In the underside of a ceiling projector is a recess 53 mm wide and 12.2 mm deep, where the remote is stored; this piece fills its inner end. Taking the recess's end wall as datum, the stored remote's nose stops 15.5 mm away, and a thumb may push it against this piece with about 30 N. Behind the recess's floor, two indicator lamps sit 12 mm each side of the middle and about 7 mm from the end wall: their light must get through, yet the circuit board should not be seen. The recess's sides lean in by 0.6° toward its floor. Yearly need is 50,000, for indoor use.

Two lamps share one cover, so it is moulded in smoked polycarbonate, which passes their light and hides the board.

The piece is an open box of 52.4 × 15 mm, 0.3 mm clear of the recess at each side. At 12.2 mm high its rim reaches the recess's floor, where it is glued, and its face lies flush with the case. The sides lean 0.6°, which follows the recess and releases the mould.

The face is 1.5 mm thick and the walls about 1.4 mm. The remote's nose pushes close to the face, which takes the load edge-on: 30 / (52 × 1.5) = 0.4 MPa. A gap of 0.3 mm is left before the remote's nose. Grooves 0.3 mm deep frame an 8.8 × 5.4 mm field over each lamp.

The part in CadQuery (millimetres):

```python
"""Status window, from the middle of its visible face; z runs toward the recess's floor, and the recess's end wall lies at y = -7.7."""

import cadquery as cq

draft = 0.6
dock_w = 53
dock_z = 12.2
status_l = 15
status_lamp_x = 12
wall = 1.4
floor = 1.5


def rounded(width, height, radius):
    return cq.Sketch().rect(width, height).vertices().fillet(radius)


size = (dock_w - 0.6, status_l, 1.3)
lamps = [(s * status_lamp_x, -0.5) for s in (-1, 1)]

window = cq.Workplane("XY").placeSketch(rounded(*size)).extrude(dock_z, taper=draft)
window = (
    window.copyWorkplane(cq.Workplane("XY", origin=(0, 0, dock_z)))
    .rect(size[0] - 2 * wall, size[1] - 2 * wall)
    .cutBlind(floor - dock_z, taper=draft)
)

# frames of the two lamps
frames = cq.Workplane("XY").pushPoints(lamps).placeSketch(rounded(10.4, 7, 1)).extrude(0.3)
panes = cq.Workplane("XY").pushPoints(lamps).placeSketch(rounded(8.8, 5.4, 0.4)).extrude(0.3)

result = window.cut(frames).union(panes)
```
